We need the barrel of an air cylinder, 1,200 a year. A piston with 50 mm lip seals and a 49.9 mm plastic guide ring runs in it for 5 million double strokes, on dry air at up to 10 bar and grease filled once.

Measure from one end face. The other face is at 136 mm, which the stroke fixes. An aluminium block closes each end. It has a 54 mm recess round the axis, and the tube may seat on metal only outside that. Inside it, a soft gasket bead between radii 25.8 and 27 mm presses on the tube's face, and a soft plug of 50.33 mm centres the bore.

Four M8 tie rods run the full length on a 46.5 mm square and clamp the tube with up to 10 kN each. They must be shielded from cleaning water. Stay within 80 mm square. Surroundings are -29 to +82 °C.

Shielding the tie rods and carrying their clamp load both call for metal round each rod, so the tube is an extrusion with four corner lobes, each with a 9 mm hole. The lobes seat on the end blocks outside the recess. 6063-T6 extrudes well, and hard anodising gives the bore a wearing face.

Between the lobes the wall is 2.5 mm, out to radius 27.5 mm, which covers the gasket bead. Air at 10 bar stresses it little: 1 MPa x 25.6 / 1.9 = 14 MPa at the bevelled mouths. The outside is 63.5 mm square.

The bore is cut to 50.03 mm because the coating closes it to 50 H8, and it is then polished for the seals. Each mouth has a 30° lead-in, 0.6 mm deep a side, so that the lips aren't cut on assembly. It ends at radius 25.6 mm, just inside the bead. The dovetail slots between the lobes have no task here.

The part in FreeCAD (millimetres):

```python
"""Tube."""

import math
import FreeCAD as App
import Part
from FreeCAD import Vector

BORE = 50
FLUTE_W, FLUTE_DEPTH = 3.6, 0.4  # along each corner
TUBE, TUBE_CORNER, TUBE_L, WALL = 63.5, 5, 136, 2.5
VALLEY_X, VALLEY_Y, VALLEY_R = 13.5, 24.5, 3.5  # 90 degree vee beside each lobe
RIB_TOP, RIB_R = 31, 0.9
SLOT_MOUTH, SLOT_ROOT, SLOT_R = 7.5, 13, 0.5
RAW_BORE = BORE + 0.03  # the hard anodising closes it to 50 H8
LEAD, LEAD_ANGLE = 0.6, 30  # lead-in for the lip seals
M8_CLEAR = 9
TIE_SQUARE = 46.5

ORIGIN, Z_AXIS = Vector(0, 0, 0), Vector(0, 0, 1)


def tan(degrees):
    return math.tan(math.radians(degrees))


def fluted_square(side, corner, length):
    body = Part.makeBox(side, side, length, Vector(-side / 2, -side / 2, 0))
    upright = [e for e in body.Edges if abs(e.CenterOfMass.z - length / 2) < 0.01]
    body = body.makeChamfer(corner, upright)
    flat = (side - corner) / math.sqrt(2)
    inner, outer = FLUTE_W / 2 - FLUTE_DEPTH, FLUTE_W / 2 + FLUTE_DEPTH
    profile = Part.makePolygon([
        Vector(flat - FLUTE_DEPTH, -inner, 0),
        Vector(flat + FLUTE_DEPTH, -outer, 0),
        Vector(flat + FLUTE_DEPTH, outer, 0),
        Vector(flat - FLUTE_DEPTH, inner, 0),
        Vector(flat - FLUTE_DEPTH, -inner, 0),
    ])
    flute = Part.Face(profile).extrude(Vector(0, 0, length))
    for angle in (45, 135, 225, 315):
        body = body.cut(flute.rotated(ORIGIN, Z_AXIS, angle))
    return body


def tube_outside():
    """The outside of the tube: four lobes, and between each two a pair of ribs with a dovetail slot."""
    floor, clear = BORE / 2 + WALL, TUBE / 2 + 1
    root = (SLOT_ROOT / 2, math.sqrt(floor**2 - (SLOT_ROOT / 2) ** 2))
    lip, rib, valley = (SLOT_MOUTH / 2, RIB_TOP), (VALLEY_X - RIB_TOP + VALLEY_Y, RIB_TOP), (VALLEY_X, VALLEY_Y)
    right = [root, lip, rib, valley, (VALLEY_X + clear - VALLEY_Y, clear)]
    left = [(-x, y) for x, y in reversed(right)]
    arc = Part.Arc(Vector(-root[0], root[1], 0), Vector(0, floor, 0), Vector(root[0], root[1], 0)).toShape()
    sides = Part.makePolygon([Vector(x, y, 0) for x, y in right + left])
    hollow = Part.Face(Part.Wire([arc] + sides.Edges)).extrude(Vector(0, 0, TUBE_L))
    for corner, radius in ((root, SLOT_R), (lip, RIB_R), (rib, RIB_R), (valley, VALLEY_R)):
        edges = [
            e for e in hollow.Edges
            if math.dist((abs(e.CenterOfMass.x), e.CenterOfMass.y), corner) < 0.01
        ]
        hollow = hollow.makeFillet(radius, edges)
    body = fluted_square(TUBE, TUBE_CORNER, TUBE_L)
    for angle in (0, 90, 180, 270):
        body = body.cut(hollow.rotated(ORIGIN, Z_AXIS, angle))
    return body


def bore(d, size, length):
    """A bore through the length, with both mouths bevelled for the seals that enter."""
    depth = size / tan(LEAD_ANGLE)
    profile = Part.makePolygon([
        Vector(0, 0, 0),
        Vector(d / 2 + size, 0, 0),
        Vector(d / 2, 0, depth),
        Vector(d / 2, 0, length - depth),
        Vector(d / 2 + size, 0, length),
        Vector(0, 0, length),
        Vector(0, 0, 0),
    ])
    return Part.Face(profile).revolve(ORIGIN, Z_AXIS, 360)


tube = tube_outside().cut(bore(RAW_BORE, LEAD, TUBE_L))
for x in (-TIE_SQUARE / 2, TIE_SQUARE / 2):
    for y in (-TIE_SQUARE / 2, TIE_SQUARE / 2):
        tube = tube.cut(Part.makeCylinder(M8_CLEAR / 2, TUBE_L, Vector(x, y, 0)))

result = tube.removeSplitter()
Part.show(result)
```
